The drone finds its position with a tracking camera that dislikes vibration, and its rotors turn at 340 to 500 Hz. Four soft dampers stand on the lower frame; design the bracket that sits on them and carries the camera, facing forward.

In mm, from the middle of the camera's back, y forward, z = 0 on the dampers' tops:

- damper studs, M2 and 3 long, point up at (±13, 8) and (±13, -6)
- the camera is 82 wide, 7 deep and 17.5 high, weighs 22 g, and has M2 threads at x = ±12.5 in its back; its centre belongs at z = 12
- the battery's front end is at y = -11.5
- two posts, 5 across, stand at (±13.5, 15.5)

The bracket moves on its dampers and must touch neither battery nor posts. It should be stiff itself. Ten a year.

Only the dampers should give, so the bracket is an L with a gusset, printed in PETG on its foot without supports.

The foot has to fit between the battery and the posts. It runs from y = -9.5 to 11.5, which leaves 2 mm behind and 1.5 mm ahead for movement. It is 37 mm wide and 3 mm thick, just enough for 3 mm heat-set inserts over the damper studs, with 2 mm of plastic in front of the foremost ones.

With its centre at z = 12, the camera's lower edge is at 3.25 mm, so it clears the foot by 0.25 mm.

The upright is 4 mm thick and 19 mm high, and its front face is the camera's seat. Two 2.4 mm holes take the screws from behind. A gusset 8 mm wide braces the upright in the middle, between the screws, where it leaves room for their heads and a screwdriver.

How well the dampers quieten the camera is to be tested in flight.

CAD program (CadQuery, mm):

```python
"""Tracking holder. Stands on its dampers at z = 0; the camera's back lies on y = 0."""

import cadquery as cq

PRINT_CLEAR = 2.4  # M2 through a printed wall
INSERT_D = 3
FRAME_TOP, FRAME_T = -10, 3
FRAME_UNDER = FRAME_TOP - FRAME_T
TONGUE_W = 37
FRAME_FILLET = 3
LOWER_POST_L = 45
LOWER_TOP = FRAME_UNDER - LOWER_POST_L
TRACKING_BACK_Y = 54.5
TRACKING_Z = -41
TRACKING_SCREWS = 25
HOLDER_REAR, HOLDER_FRONT, HOLDER_FOOT, HOLDER_WALL, HOLDER_H = 45, 66, 3, 4, 19  # behind the camera
DAMPER_H = 5
DAMPER_X = 13
DAMPER_ROWS = 14
HOLDER_Y, HOLDER_UNDER = (HOLDER_REAR + HOLDER_FRONT) / 2, LOWER_TOP + DAMPER_H
UP = (True, True, False)


def corners(x, y, shift=0):
    return [(x, shift + y), (-x, shift + y), (-x, shift - y), (x, shift - y)]


def pair(x, y=0):
    return [(x, y), (-x, y)]


HOLDER_HOLES = corners(DAMPER_X, DAMPER_ROWS / 2, HOLDER_Y)

rear, middle = HOLDER_REAR - TRACKING_BACK_Y, TRACKING_Z - HOLDER_UNDER
foot = (
    cq.Workplane("XY", origin=(0, HOLDER_Y - TRACKING_BACK_Y, 0))
    .box(TONGUE_W, HOLDER_FRONT - HOLDER_REAR, HOLDER_FOOT, centered=UP)
    .edges("|Z")
    .fillet(FRAME_FILLET)
)
wall = cq.Workplane("XY", origin=(0, -HOLDER_WALL / 2, 0)).box(TONGUE_W, HOLDER_WALL, HOLDER_H, centered=UP)
gusset = (
    cq.Workplane("YZ")
    .polyline([(rear, HOLDER_FOOT), (-HOLDER_WALL, HOLDER_FOOT), (-HOLDER_WALL, HOLDER_H)])
    .close()
    .extrude(HOLDER_WALL, both=True)
)
holder = (
    foot.union(wall)
    .union(gusset)
    .copyWorkplane(cq.Workplane("XZ", origin=(0, -HOLDER_WALL, 0)))
    .pushPoints(pair(TRACKING_SCREWS / 2, middle))
    .hole(PRINT_CLEAR)
    .copyWorkplane(cq.Workplane("XY", origin=(0, 0, HOLDER_FOOT)))
    .pushPoints([(x, y - TRACKING_BACK_Y) for x, y in HOLDER_HOLES])
    .hole(INSERT_D)
)

result = holder
```
